Fixed foot of a heavy robot arm; 150 a year. Datum: turning axis at floor level, z up, mm.

- Floor: eight M24 anchors at (±380, ±280) and (±280, ±380).
- First-axis reducer: seat at z 195, flange 550 across, pilot 460 reaching 35 down, 24 M16 on a 505 circle.
- Turret above: its rim, 430 to 446 in radius, turns with its underside at z 384.
- Tipping stop pin, 70 thick: pivots on a 16 pin at (0, −320, 108), leans 16° either way along x, reaches 86 below and 330 above its pivot.
- Connector plate 330 × 212 on the −x side, centre at z 130, M6 at 0 and ±155 across, ±96 up; needs a 290 × 170 opening.
- Cables run from there to the middle and up; their clamp has two M6, 66 apart, at x −272, z 108, facing down.
- Reducer's grease pipe, 14 thick: runs out along +y at x 0, z 241, and ends 420 from the axis.
- Mastering gauge: one 6 pin enters the drum from the −x side at (−394, 0, 355), the other the turret's rim above it at z 400.
- Tilting moment 31,000 N m standing, 64,000 in an emergency stop; stop blow 190 kN at z 386.
- Indoors, lint.

The base carries a large tilting moment and also has to house cables and a stop. I cast it in ductile iron, upright in sand with one core. 150 a year carries the pattern, and one casting gives drum, deck and cable room together.

The foot is 860 square and 42 thick. In an emergency stop the outermost anchors see up to about 34 kN each, with the robot's weight left out, which is little for M24.

The deck is 35 thick, so the reducer's pilot is held over its whole length and the M16 threads run right through. Five ribs, 22 thick, stand under it. The drum's wall is about 21 round the cable room. It rises to z 378, 6 below the turret's rim.

The stop pocket is a slot that flares above and below the pivot at 16°, so the leaning pin lies along its wall. Its boss runs from the deck down to z 30, which sets the two bearing lips 157 apart. A box on the −x side takes the connector plate.

The part in CadQuery (millimetres):

```python
"""Base."""

import math
import cadquery as cq

DRAFT = 1.5
LEAD_IN = 0.8
HOUSED = 0.03


def down(z, x=0, y=0):
    return cq.Plane((x, y, z), (1, 0, 0), (0, 0, -1))


def oblong(width, height, radius):
    return cq.Sketch().rect(width, height).vertices().fillet(radius)


def spun(*corners):
    """A body of revolution through (radius, height) or (radius, height, fillet) about Z."""
    wire = cq.Wire.makePolygon([cq.Vector(c[0], 0, c[1]) for c in corners], close=True)
    for r, z, radius in (c for c in corners if len(c) > 2):
        corner = cq.Vector(r, 0, z)
        nearest = min(wire.Vertices(), key=lambda v: (v.Center() - corner).Length)
        wire = wire.fillet2D(radius, [nearest])
    return cq.Workplane("XZ").add(wire).toPending().revolve()


def drill(seats, *wall):
    """Blind holes of a (radius, height) line at the points of a workplane."""
    tool = spun((0, 0.5), *wall).val()
    return seats.eachpoint(lambda loc: tool.moved(loc), True)


def tapped_m6(seats, depth):
    return drill(seats, (3, 0.5), (3, -depth), (2.5, -depth), (2.5, -depth - 3), (0, -depth - 4.5))


J1_PIN_ANGLE = 7.5
J1_PILOT, J1_CASE_CIRCLE, J1_PORT_Z = 460, 505, 46
FOOT_SQUARE, FOOT_HEIGHT, BASE_TOP, CELLAR_MOUTH = 860, 42, 378, 792
DECK_TOP, DECK_UNDER, DECK_PAD = 195, 160, 564
BASE_DRUM = ((0, 30), (424, 30), (424, FOOT_HEIGHT - 1), (415, FOOT_HEIGHT + 10, 10), (409, 272, 10), (396, 286, 8), (393, BASE_TOP), (0, BASE_TOP))
INLET_BACK, INLET_WIDTH, INLET_HEIGHT = -560, 380, 250
INLET_FACE = cq.Plane(
    (INLET_BACK + 130 * math.tan(math.radians(DRAFT)), 0, 130),
    (0, -1, 0),
    (-math.cos(math.radians(DRAFT)), 0, math.sin(math.radians(DRAFT))),
)
INLET_WINDOW = (290, 170)
ANCHOR_SPOTS = [(i * x, j * y) for x, y in ((380, 280), (280, 380)) for i in (-1, 1) for j in (-1, 1)]
CLAMP_X, CLAMP_Z, CLAMP_PITCH = -272, 108, 66
BASE_RIBS = (-30, 30, 90, 150, 210)
STOP_RADIUS, STOP_PIVOT_Z, STOP_TILT, STOP_PLAY = 320, 108, 16, 1.6
STOP_PIN_D = 70
STOP_PIVOT_D = 16
STOP_BOSS_WIDTH, STOP_BOSS_FACE, STOP_BOSS_UNDER, WELL_FLOOR = 190, 262, 30, DECK_TOP - 8
DRAIN_PIPE_D = 14  # leads the old grease of J1 out through the wall


def base_skin():
    foot = (
        cq.Workplane("XY")
        .placeSketch(oblong(FOOT_SQUARE, FOOT_SQUARE, 110))
        .extrude(FOOT_HEIGHT, taper=DRAFT)
        .faces(">Z").edges().fillet(4)
    )
    inlet = (
        cq.Workplane("XY", origin=(INLET_BACK + 150, 0, 0))
        .placeSketch(oblong(300, INLET_WIDTH, 20))
        .extrude(INLET_HEIGHT, taper=DRAFT)
        .faces(">Z").edges().fillet(10)
    )
    # the fillet runs round the inlet where it meets the foot and the drum
    joint = cq.selectors.BoxSelector((-435, -195, -5), (-350, 195, INLET_HEIGHT + 5), boundingbox=True)
    return foot.union(spun(*BASE_DRUM)).union(inlet).edges(joint).fillet(12)


def stop_pocket():
    """A slot with round ends, which flare above and below the pivot at the angle at which the stop pin lies against them."""
    tilt = math.radians(STOP_TILT)
    slots = []
    for z in (STOP_BOSS_UNDER - 1, STOP_PIVOT_Z, DECK_TOP):
        span = 2 * abs(z - STOP_PIVOT_Z)
        length = span * math.tan(tilt) + STOP_PIN_D / math.cos(tilt)
        width = STOP_PIN_D + STOP_PLAY + span * math.tan(math.radians(DRAFT / 2))
        slots.append(cq.Workplane("XY", origin=(0, -STOP_RADIUS, z)).slot2D(length, width).val())
    return cq.Workplane(obj=cq.Solid.makeLoft(slots, True))


def base_well():
    return spun((0, DECK_TOP), (DECK_PAD / 2, DECK_TOP), (DECK_PAD / 2 + 8, WELL_FLOOR), (372, WELL_FLOOR, 14), (378, BASE_TOP + 10), (0, BASE_TOP + 10))


def base_cellar():
    """The ribbed room under the deck, through which the harness runs, and the stop's pocket in its boss."""
    room = spun((0, -10), (CELLAR_MOUTH / 2, -10), (CELLAR_MOUTH / 2, 0), (390, DECK_UNDER, 14), (0, DECK_UNDER))
    rib = cq.Workplane(down(DECK_UNDER + 1, 345)).placeSketch(oblong(170, 22, 8)).extrude(120, taper=DRAFT)
    for angle in BASE_RIBS:
        room = room.cut(rib.rotate((0, 0, 0), (0, 0, 1), angle))
    clamp_pad = (
        cq.Workplane(down(DECK_UNDER + 1, CLAMP_X))
        .placeSketch(oblong(36, 96, 8))
        .extrude(DECK_UNDER + 1 - CLAMP_Z, taper=DRAFT)
    )
    stop_boss = (
        cq.Workplane("XY", origin=(0, -STOP_BOSS_FACE - 100, STOP_BOSS_UNDER))
        .placeSketch(oblong(STOP_BOSS_WIDTH, 200, 50))
        .extrude(DECK_UNDER + 1 - STOP_BOSS_UNDER)
    )
    return room.cut(clamp_pad).cut(stop_boss).union(stop_pocket())


def base_inlet():
    window = cq.Workplane(INLET_FACE).placeSketch(oblong(*INLET_WINDOW, 20)).extrude(-30)
    room = (
        cq.Workplane("YZ", origin=(INLET_BACK + 28, 0, 126))
        .placeSketch(oblong(INLET_WIDTH - 44, 208, 16))
        .extrude(-412 - (INLET_BACK + 28))
    )
    passage = cq.Workplane("YZ", origin=(-420, 0, 88)).placeSketch(oblong(260, 124, 16)).extrude(70)
    return window.union(room).union(passage)


base = base_skin().cut(base_well()).cut(base_cellar()).cut(base_inlet())

# bore and case screws of the first reducer
pilot = J1_PILOT / 2
base = base.cut(
    spun(
        (0, DECK_TOP + 0.5),
        (pilot + LEAD_IN, DECK_TOP + 0.5),
        (pilot + LEAD_IN, DECK_TOP),
        (pilot, DECK_TOP - LEAD_IN),
        (pilot, DECK_UNDER - 0.5),
        (0, DECK_UNDER - 0.5),
    )
)
base = base.cut(
    cq.Workplane("XY", origin=(0, 0, DECK_TOP))
    .polarArray(J1_CASE_CIRCLE / 2, J1_PIN_ANGLE, 360, 24)
    .circle(8)
    .extrude(DECK_UNDER - 0.5 - DECK_TOP)
)

# anchor holes
base = base.cut(
    cq.Workplane("XY", origin=(0, 0, -0.5)).pushPoints(ANCHOR_SPOTS).circle(12.5).extrude(FOOT_HEIGHT + 1)
)

# taps of the inlet and of the trunk clamp
base = base.cut(tapped_m6(cq.Workplane(INLET_FACE).rarray(155, 192, 3, 2), 12))
base = base.cut(tapped_m6(cq.Workplane(down(CLAMP_Z, CLAMP_X)).rarray(1, CLAMP_PITCH, 1, 2), 15))

# stop pivot and drain pipe
base = base.cut(
    cq.Workplane("XZ", origin=(0, -STOP_BOSS_FACE + 0.5, STOP_PIVOT_Z))
    .circle((STOP_PIVOT_D - HOUSED) / 2)
    .extrude(414 - STOP_BOSS_FACE + 1)
)
base = base.cut(
    cq.Workplane("XZ", origin=(0, 411.5, DECK_TOP + J1_PORT_Z)).circle((DRAIN_PIPE_D + 2) / 2).extrude(40)
)

# gauge hole
gauge_face = cq.Plane((-394, 0, 355), (0, 1, 0), (-1, 0, 0))
base = base.cut(drill(cq.Workplane(gauge_face).pushPoints([(0, 0)]), (3, 0.5), (3, -10), (0, -11.8)))

result = base
```
